Please design the brace between a robot's side wall and the upright rail beside it. All sizes run from the wall's inner face and the rail's top edge.

The rail is 3 mm aluminium plate; its faces lie 42.5 and 45.5 mm from the wall. The wall is 3 mm thick too, with a slot 3.4 mm wide and 20.4 mm high, centred 20 mm above the rail's top. A chain runs 24 to 32 mm from the wall, and its upper edge is 15.8 mm below the rail's top. Keep 5 mm away from it.

Sideways wheel forces and the overhung motor push the rail's top with about 65 N, either way. Both neighbours are weldable 5052, and the joint gets splashed. The brace must find its own place before welding. Quantity: 400 a year.

At 65 N, strength hardly matters; locating and welding decide the shape. The brace is a 3 mm plate of 5052-H32, the same alloy as its neighbours, laser-cut and tumbled.

A 20 mm tab fills the wall's slot and ends flush outside. At the other end the plate stands on the rail and laps 9 mm down its outer face, so it stops against the rail when the wall is slid in. The lap also gives room for a fillet weld on each side.

From the lap the lower edge rises to the wall, which keeps it about 7 mm above the chain. Along the wall it is 60 mm high, tapering to 8 mm over the rail. Both tips are blunt, 8 mm wide, so that a weld doesn't burn them away.

The model, in CadQuery:

```python
"""Gusset. Stands on the rail and laps down its outer face, with a fillet weld on each side; it is tabbed into the side wall, which lies at x = 0."""

import cadquery as cq

T = 3  # sheet
TUB_W = 388
INNER_X = TUB_W / 2 - T
RAIL_X = 147  # middle of the rail; like INNER_X, the wall's inner face, it is measured from the robot's middle
GUSSET_H, GUSSET_TOE, GUSSET_TAB, GUSSET_LAP = 60, 8, 20, 9

reach = INNER_X - RAIL_X + T / 2
lap = [(T - reach, 0), (T - reach, -GUSSET_LAP), (T - reach + GUSSET_TOE, -GUSSET_LAP)]
gusset = (
    cq.Workplane("XY")
    .polyline([(-reach, 0), *lap, (0, 0), (0, GUSSET_H), (-GUSSET_TOE, GUSSET_H), (-reach, GUSSET_TOE)])
    .close()
    .extrude(T)
)
tab = cq.Workplane("XY").center(0, GUSSET_TAB).rect(2 * T, GUSSET_TAB).extrude(T)

result = gusset.union(tab)
```
